The swing-up door of a robot's wire feeder is a bent sheet, open at its front and rear, and this part stiffens and closes each end. Seen from behind, with the housing's lower left corner as datum, the door's outside runs from 69.5 mm across on top, at 203 up, to 35 across. From there it slopes to the left side at 168 up and goes straight down to 0. The sheet is 1.5 mm thick and 245 long. The door shuts over the ends of the housing's frame, which is 242 long outside; on this side they reach 40 up at the rear and 70 up at the front. Wire enters the rear end, and a 28 mm torch cable leaves the front one, both centred 44 across and 90 up. The welding cable comes in through the frame's front end, 34 across and 50 up, in a grommet whose lip is 31 mm across and stands 2 mm out. The door must open and shut over them without unthreading anything. Each robot has two such ends, which makes 800 a year.

The door has to pass over the cable, so a full end plate is out. This one fills only the top, from 168 mm up, and the corner under the slope. Below that it becomes a narrow leg, 6.5 mm wide, down the left side. The leg stiffens the door's long free edge and stays 22 mm clear of the torch cable and 10.5 mm clear of the welding cable's grommet.

The outline follows the inside of the bent sheet, so the plate drops in and locates itself for welding. I use the same 1.5 mm steel as the door, because equal thicknesses weld with little distortion. It is flat and has no holes, so one laser-cut shape serves both ends. It is coated together with the door, after welding.

The door's sheet has to be longer than 245. Flush in that length, the two ends stand 242 mm apart inside, which is exactly the frame's length, so the legs have no gap to slide past it. Paint alone, at about 0.08 mm on each of four faces, makes them 0.3 mm too tight. I therefore ask the door's designer for a sheet 247 long, with 1 mm added at each end so that the hinge holes stay in line. Flush in that, these plates stand 244 apart, and each leg passes the frame with 1 mm to spare, or 0.8 once all is painted. The plate is the same for either length, but none is to be welded into a sheet of 245.

CAD program (build123d, mm):

```python
"""Door end. Its narrow leg stiffens the door's edge."""

import math
from build123d import *

LEFT, RIGHT, BACK, FORE, DOWN, UP = (Vector(*v) for v in [(-1, 0, 0), (1, 0, 0), (0, -1, 0), (0, 1, 0), (0, 0, -1), (0, 0, 1)])
FEEDER_W = 188
FEEDER_H = 203
FEEDER_CHAMFER = 35
HOOD_T = 1.5
HOOD_BAND = [(8, 128), (51, 168), (157, 168), (183, 137)]
DOOR_X = 70
DOOR_SEAM = 1


def across(y):
    """Sketch plane for (x, z)."""
    return Plane.XZ.offset(-y)


def outline(plane, corners):
    """A face through corners (u, v) or (u, v, radius)."""
    spots, turns = [Vector(*c[:2]) for c in corners], []
    for k, (corner, p) in enumerate(zip(corners, spots)):
        a, b = (spots[k - 1] - p).normalized(), (spots[(k + 1) % len(spots)] - p).normalized()
        half, r = math.radians(a.get_angle(b)) / 2, corner[2] if len(corner) > 2 else 0
        turns.append((p + a * (r / math.tan(half)), p + (a + b).normalized() * (r / math.sin(half) - r), p + b * (r / math.tan(half))) if r else (p,))
    edges = []
    for turn, after in zip(turns, turns[1:] + turns[:1]):
        edges += [Edge.make_three_point_arc(*turn)] if len(turn) > 1 else []
        edges += [Edge.make_line(turn[-1], after[0])] if (turn[-1] - after[0]).length > 1e-6 else []
    return plane * Face(Wire(edges))


def inset(corners, by):
    """The corners of the outline that lies further in; corners run anticlockwise."""
    spots, out = [Vector(*c[:2]) for c in corners], []
    for k, (corner, p) in enumerate(zip(corners, spots)):
        a, b = (p - spots[k - 1]).normalized(), (spots[(k + 1) % len(spots)] - p).normalized()
        p = p + UP.cross(a + b) * (by / (1 + a.dot(b)))
        out.append((p.X, p.Y, max(corner[2] - math.copysign(1, a.cross(b).Z) * by, 2) if len(corner) > 2 and corner[2] else 0))
    return out


HOOD_LINE = [(FEEDER_W, 0), (FEEDER_W, FEEDER_H - FEEDER_CHAMFER), (FEEDER_W - FEEDER_CHAMFER, FEEDER_H), (FEEDER_CHAMFER, FEEDER_H), (0, FEEDER_H - FEEDER_CHAMFER), (0, 0)]
HOOD_INSIDE = [(u, v, HOOD_T) for u, v, _ in inset(HOOD_LINE, HOOD_T)[1:-1]]

seam = DOOR_X - DOOR_SEAM / 2
with BuildPart() as end:
    extrude(outline(across(0), [(seam, FEEDER_H - HOOD_T), *HOOD_INSIDE[2:], (HOOD_T, 0), (HOOD_BAND[0][0], 0), *HOOD_BAND[:2], (seam, HOOD_BAND[1][1])]), HOOD_T, FORE)

result = end.part
```
